On a child's hand prosthesis, a gap about 12 mm high opens at the front of the wrist, between the forearm cuff's rim and the palm socket; this part keeps skin and fingers out of it. It stands on the rim in two holes 2.8 mm across and 5 mm deep, which lie 9 mm to one side of the hand's centre line and 6 mm to the other, and 21.2 and 21.8 mm in front of the wrist's axis. That axis is 10.5 mm above the holes' seats. In the last 7 degrees of each forward bend the socket comes down behind the part and pushes its upper edge 1.7 mm outward, thousands of times a year, in sweat. We need 40 a year.

The part must fill the gap yet give way by 1.7 mm in every grip. A plain upright leaf, 1 mm thick and 11 mm tall, would see 3 × 1700 × 1 × 1.7 / (2 × 11²) = 36 MPa, too much for nylon in repeated bending.

So I fold the spring. From a short tongue in the middle, an arm on each side runs outward, turns back 23 mm from the middle and returns to its peg. The arms are 1 mm thick and about 2 mm high, and their length spreads the bend. The face leans outward by 2 mm in 16, so the socket touches it only late in the stroke.

Two 2.4 mm pegs, 4 mm long, are glued into the holes, and a flat foot above each sits on the rim. PA12 is sintered with the band lying down, so the arms bend along the layers.

The model, in CadQuery:

```python
"""Spring band, drawn as it is worn: x runs from the hand's centre line toward the thumb, -y is the front, z runs up toward the hand.

The wrist's axis lies at y = 0, z = 67, and the seats of the two holes at z = 56.5."""

import math
import cadquery as cq

FOOT_OUT = 29.5
BAND_T, BAND_X, BAND_PEG_X, BAND_PEG_D, BAND_SEAT, BAND_FOOT = 1, 1.5, 7.5, 2.4, 56.5, (3.6, 2.8, 2.6)
BAND_FACE = [(54, -FOOT_OUT, FOOT_OUT, -23, 23), (70, -FOOT_OUT, FOOT_OUT, -25, 23)]
BAND = [(1.8, 67.5), (3.5, 66), (5, 62.8), (9, 62.3), (14, 63), (18.5, 65), (21, 65.5), (23, 61.5), (18.5, 59), (13.5, 57.6), (6, 57), (6, 59),
        (13, 59.5), (18.5, 61), (18.5, 62.5), (14, 61.1), (9, 60.4), (3.4, 60.8), (1.4, 65.3)]


def row_at(rows, z):
    a, b = rows
    t = (z - a[0]) / (b[0] - a[0])
    return [u + (v - u) * t for u, v in zip(a, b)]


def rim_point(row, turn):
    """The point of a row's elliptical outline at that angle from +x."""
    z, x0, x1, y0, y1 = row
    c, s = math.cos(math.radians(turn)), math.sin(math.radians(turn))
    return cq.Vector((x0 + x1) / 2 + (x1 - x0) / 2 * c, (y0 + y1) / 2 + (y1 - y0) / 2 * s, z)


def outline_of(row):
    """A row's outline as two splines that meet without a kink."""
    halves = []
    for start in (45, 225):
        ways = [(rim_point(row, turn + 0.5) - rim_point(row, turn - 0.5)) * 15 for turn in (start, start + 180)]
        points = [rim_point(row, start + 15 * k) for k in range(13)]
        halves.append(cq.Edge.makeSpline(points, tangents=ways, parameters=[float(k) for k in range(13)], scale=False))
    return cq.Wire.assembleEdges(halves)


def skin(rows):
    """A smooth solid along z through the rows."""
    return cq.Workplane(obj=cq.Solid.makeLoft([outline_of(row) for row in rows]))


def inset(rows, wall):
    """Rows one wall further in."""
    return [(z, x0 + wall, x1 - wall, y0 + wall, y1 - wall) for z, x0, x1, y0, y1 in rows]


def room(rows, wall, past=1):
    """Rows of the hollow inside, which runs out below and so far past the top."""
    low, high = inset(rows, wall)
    return [(low[0] - 1, *low[1:]), (high[0] + past, *high[1:])]


def band_pegs():
    """Where the band stands on the cuff's rim."""
    z, x0, x1, y0, y1 = row_at(inset(BAND_FACE, BAND_T), BAND_SEAT)
    return [(x, round((y0 + y1) / 2 - (y1 - y0) / 2 * math.sqrt(1 - (x / x1) ** 2), 1)) for x in (BAND_X + BAND_PEG_X, BAND_X - BAND_PEG_X)]


# front outline (x, z), drawn out along y
front = [*BAND, *((-x, z) for x, z in BAND[::-1])]
profile = cq.Sketch().polygon([*front, front[0]]).vertices().fillet(0.5)
slab = cq.Workplane("XZ", origin=(BAND_X, 0, 0)).placeSketch(profile).extrude(30)

band = skin(BAND_FACE).cut(skin(room(BAND_FACE, BAND_T))).intersect(slab)

for x, y in band_pegs():  # a flat foot on each peg
    foot = (
        cq.Workplane("XY")
        .box(*BAND_FOOT, centered=(True, True, False))
        .edges("|Z")
        .fillet(0.6)
        .rotate((0, 0, 0), (0, 0, 1), math.degrees(math.atan2(x, 38)))
        .translate((x, y, BAND_SEAT))
    )
    peg = cq.Workplane("XY", origin=(x, y, BAND_SEAT - 4)).circle(BAND_PEG_D / 2).extrude(4)
    band = band.union(foot).union(peg)

result = band
```
